- Job: connect a small motor's three winding ends to three leads that the customer solders on and may replace.
- Datum: the board's centre, with +y toward the motor's axis.
- It lies in a metal pocket, 16.3 × 11.3 mm with 2.15 mm corner radii and 1.8 mm deep, with an 8 × 10 mm opening in its floor. Solder and screw heads stand 0.5 mm above the board and must end at least 0.4 mm below the pocket's rim.
- Two M1.6 screws at x = ±5.85 mm, y = 0.
- Three stiff, tinned ends of 0.22 mm copper wire come up at y = 2.45 mm and x = −2.54, 0 and 2.54 mm. The board must drop over all three at once.
- 24 V; 0.9 A continuous, 2.4 A for seconds.
- Dry surroundings, 3,000 boards a year.

The pocket leaves 1.8 − 0.5 − 0.4 = 0.9 mm for the board, so I take standard 0.8 mm FR4, etched, drilled and routed. The outline is 16 × 11 mm with 2 mm corners: 0.15 mm of play all round.

Three straight tracks, 1.4 mm wide, join an inner row of pads to an outer row. Nothing crosses, and the customer's iron works 5.7 mm away from the winding's joints, row to row. All pads are 1.5 mm wide, which leaves 1.04 mm between neighbours at the wires' 2.54 mm pitch.

The wire holes are 0.8 mm, generous for thin wire, because three ends must find their holes together. They lie inside the 3.2 mm long inner pads, so solder covers them. The outer pads are 3.6 mm long, with three small holes each. The 1.8 mm screw holes clear M1.6.

The part in OpenSCAD (millimetres):

```openscad
// Phase board. Terminal board: the winding ends on the inner row (+y), the user's leads on the outer row.

$fn = 96;
eps = 0.01;

BOARD_W = 16;
BOARD_H = 11;
BOARD_R = 2;
BOARD_T = 0.8;
PAD_W = 1.5;
PAD_PITCH = 2.54;
INNER_PAD_L = 3.2;
INNER_ROW = 3.3;
OUTER_PAD_L = 3.6;
OUTER_ROW = -2.4;
TRACK_W = 1.4;
TRACK_H = 0.15;  // the mask lies over each track as a low ridge
PAD_HOLES = [[-1.2, 0.4], [0, 0.5], [1.2, 0.4]];  // along each outer pad: place, diameter
LEAD_HOLE_D = 0.8;  // wide enough to drop over the three lead ends at once; under the solder
LEAD_HOLE_Y = 2.45;
FIXING_SPAN = 11.7;
FIXING_D = 1.8;
PAD_XS = [for (k = [-1, 0, 1]) k * PAD_PITCH];
FIXING_XS = [for (k = [-1, 1]) k * FIXING_SPAN / 2];

module outline() {
    difference() {
        offset(r = BOARD_R)
            square([BOARD_W - 2 * BOARD_R, BOARD_H - 2 * BOARD_R], center = true);
        for (x = FIXING_XS)
            translate([x, 0]) circle(d = FIXING_D);
        for (x = PAD_XS) {
            translate([x, LEAD_HOLE_Y]) circle(d = LEAD_HOLE_D);
            for (hole = PAD_HOLES)
                translate([x, OUTER_ROW + hole[0]]) circle(d = hole[1]);
        }
    }
}

// Low arc on a foot that sinks into the board
module track_profile() {
    r = (pow(TRACK_W / 2, 2) + pow(TRACK_H, 2)) / (2 * TRACK_H);
    half = asin(TRACK_W / 2 / r);
    steps = 24;
    polygon(concat(
        [[-TRACK_W / 2, -eps], [TRACK_W / 2, -eps]],
        [for (i = [0 : steps])
            let (a = half * (1 - 2 * i / steps))
            [r * sin(a), r * cos(a) - r + TRACK_H]]
    ));
}

module pad(length) {
    hull()
        for (s = [-1, 1])
            translate([0, s * (length - PAD_W) / 2]) circle(d = PAD_W);
}

linear_extrude(BOARD_T) outline();

difference() {
    // Three tracks from row to row
    for (x = PAD_XS)
        translate([x, INNER_ROW, BOARD_T])
            rotate([90, 0, 0])
                linear_extrude(INNER_ROW - OUTER_ROW) track_profile();
    // The pads stay flat
    translate([0, 0, BOARD_T - 2 * eps])
        linear_extrude(BOARD_T)
            for (x = PAD_XS) {
                translate([x, INNER_ROW]) pad(INNER_PAD_L);
                translate([x, OUTER_ROW]) pad(OUTER_PAD_L);
            }
}
```
